We need a cover for the track drive's gears on the side wall of a crawler's rear housing, 24 a year. It works under 30 m of water and the gears must stay dry.

Datum is the drive shaft's axis on the flat wall; x forward, y up. On the axis sits a gear of 38 mm tip diameter; its pinion, 26 mm, is at (17.2, 24.6). Both reach 12 mm off the wall. Also cover a 32.5 mm opening in the wall at (-17.2, 24.6).

The shaft is 12 mm and comes out through the cover. Its 12 × 24 × 6 bearing sits 17 to 23 mm off the wall and takes about 500 N. A link plate with a 32 mm bore centres on the cover, seated 23 mm off the wall, with M4 holes at (±22, 28). The plate also holds a pin at (37.7, 10.1), whose 9 mm head stands 15.9 mm off the wall; a link swings on it, 17 mm off the wall. The sprocket's hub starts at 33 mm, and the belt circles at 61 mm radius.

The cover is a pressure lid, a bearing housing and a seat for the link plate in one, so I mill it from 6061 billet and the bearing, boss and wall face come from few set-ups.

The room follows the gears with 1 mm round the larger one and is 12.5 mm deep. The outline is symmetric fore and aft, so it also covers the opening, and one part fits both sides of the machine. The floor is 2.5 mm. As a clamped disc of 30 mm radius it sees 0.75 × 0.3 × 30² / 2.5² = 32 MPa. That puts the outer face at 15 mm, under the pin head.

Only the boss and two pads rise to 23 mm for the plate. The boss goes on to 32 mm, 31.96 in diameter, and holds a 22 mm shaft seal outside the bearing. The pads' M4 threads are blind and stop 2.3 mm short of the room. A 9.5 mm rim takes an O-ring groove, with seven M3 screws outside it, and two dowels place the bearing. The screws' button heads, 1.65 mm high, reach 16.65 mm: that is under the link, and they stand over 11 mm to the side of the pin head.

The model, in build123d:

```python
"""Gear case."""

from math import asin, atan2, cos, degrees, hypot, radians, sin
from build123d import *

OUTER_Z = 73
LEAD = 0.4
EASY = 0.01
FLOAT = 0.1
HOUSING_HALF = 50
DRIVE_MODULE = 1
PINION_TEETH = 24
GEAR_TEETH = 36
MOTOR_ANGLE = 55
CASE_FACE, CASE_ROOM, CASE_BOSS_D, CASE_END, CASE_RIM = 65, 62.5, 32, 82, 9.5
CASE_SCREWS = [(0, -26.2), (-25.3, -8.3), (25.3, -8.3), (-39.8, 29), (39.8, 29), (-12, 47.6), (12, 47.6)]
CASE_DOWELS = [(-33.3, 6.2), (33.3, 6.2)]
CHEEK_SCREWS = [(-22, 28), (22, 28)]
GROOVE_W = 2
GROOVE_DEPTH = 1.15
COARSE = {2: 0.4, 2.5: 0.45, 3: 0.5, 4: 0.7, 5: 0.8}
CLEARANCE = {2: 2.4, 2.5: 2.9, 3: 3.4, 4: 4.5}


def polar(radius, angle, origin=(0, 0)):
    return origin[0] + radius * cos(radians(angle)), origin[1] + radius * sin(radians(angle))


def bearing_of(a, b):
    return degrees(atan2(b[1] - a[1], b[0] - a[0]))


MOTOR_AT = polar(DRIVE_MODULE * (PINION_TEETH + GEAR_TEETH) / 2, MOTOR_ANGLE)


def side_plane(z, way=1):
    """A face at z that looks away from the wall (or, with way -1, toward it), with X forward."""
    return Plane((0, 0, z), (1, 0, 0), (0, 0, way))


def wrapped(*circles):
    """The outline of a string laid anticlockwise round circles (x, y, r); a negative r is a hollow."""
    ends = []
    for (x0, y0, r0), (x1, y1, r1) in zip(circles, circles[1:] + circles[:1]):
        out = bearing_of((x0, y0), (x1, y1)) - 90 - degrees(asin((r1 - r0) / hypot(x1 - x0, y1 - y0)))
        ends.append((out, polar(r0, out, (x0, y0)), polar(r1, out, (x1, y1))))
    with BuildSketch() as sketch:
        with BuildLine():
            for (x, y, r), (before, _, start), (after, end, onward) in zip(circles, ends[-1:] + ends, ends):
                sweep = (after - before) % 360 if r > 0 else -((before - after) % 360)
                if r:
                    ThreePointArc(start, polar(r, before + sweep / 2, (x, y)), end)
                Line(end, onward)
        make_face()
    return sketch.sketch


def chamfered(section):
    """The points of a section whose corners are (r, z) or (r, z, chamfer)."""
    points = []
    for a, p, b in zip(section[-1:] + section, section, section[1:] + section[:1]):
        points += [polar(p[2], bearing_of(p, q), p) for q in (a, b)] if len(p) > 2 else [p]
    return points


def turned(section):
    """A half section on XZ, to revolve about Z."""
    with BuildSketch(Plane.XZ) as sketch:
        Polygon(*chamfered(list(section)), align=None)
    return sketch.sketch


def pad(face, sketch, height, mode=Mode.ADD):
    extrude(face * sketch, height, dir=face.z_dir, mode=mode)


def pocket(face, sketch, depth):
    pad(face, sketch, -depth, Mode.SUBTRACT)


def rounds(spots, d):
    with BuildSketch() as sketch:
        with Locations(*spots):
            Circle(d / 2)
    return sketch.sketch


def bore(face, spots, *steps, lead=0.0, point=False):
    """Stepped holes (diameter, depth) into a face, with a lead-in and, if drilled blind, the drill's point."""
    section, top = [(0, 0)], 0
    for d, depth in steps:
        section += [(d / 2 + lead, 0), (d / 2, -lead)] if lead and not top else [(d / 2, -top)]
        section.append((d / 2, -depth))
        top = depth
    with BuildPart() as tool:
        revolve(turned([*section, (0, -top - point * 0.3 * steps[-1][0])]), Axis.Z)
    with Locations(*[Location(face) * Pos(*spot) for spot in spots]):
        add(tool.part, mode=Mode.SUBTRACT)


def tapped(face, spots, d, screw_depth):
    """Blind threads for screws that reach screw_depth."""
    pitch = COARSE[d]
    bore(face, spots, (d, screw_depth + 1.6 * pitch), (d - pitch, screw_depth + 3.2 * pitch), point=True)


def band(outline, grow, width):
    """The strip along outline(grow): an O-ring's groove."""
    with BuildSketch() as sketch:
        add(outline(grow + width / 2))
        add(outline(grow - width / 2), mode=Mode.SUBTRACT)
    return sketch.sketch


def case_outline(grow):
    """The outline of the room over both gears and the wall's opening, set outward by grow."""
    return wrapped((0, 0, 20 + grow), (*MOTOR_AT, 16.8 + grow), (-MOTOR_AT[0], MOTOR_AT[1], 16.8 + grow))


face, pads, end = (side_plane(z - HOUSING_HALF) for z in (CASE_FACE, OUTER_Z, CASE_END))
inside = Plane((0, 0, 0), (-1, 0, 0), (0, 0, -1))
with BuildPart() as case:
    extrude(case_outline(CASE_RIM), CASE_FACE - HOUSING_HALF)
    pad(face, rounds([(0, 0)], CASE_BOSS_D + 4), OUTER_Z - CASE_FACE)
    pad(face, rounds(CHEEK_SCREWS, 13), OUTER_Z - CASE_FACE)
    pad(pads, rounds([(0, 0)], CASE_BOSS_D - 0.04), CASE_END - OUTER_Z)
    pocket(inside, case_outline(0), CASE_ROOM - HOUSING_HALF)
    pocket(inside, band(case_outline, 2.3, GROOVE_W), GROOVE_DEPTH)
    bore(inside.offset(HOUSING_HALF - CASE_ROOM), [(0, 0)], (24 + EASY, OUTER_Z + FLOAT - CASE_ROOM), (20, 15), lead=LEAD)
    bore(end, [(0, 0)], (22, 7.5), lead=LEAD)
    bore(face, CASE_SCREWS, (CLEARANCE[3], CASE_FACE - HOUSING_HALF))
    bore(inside, CASE_DOWELS, (3.02, 5), point=True)
    tapped(pads, CHEEK_SCREWS, 4, 5)

result = case.part
```
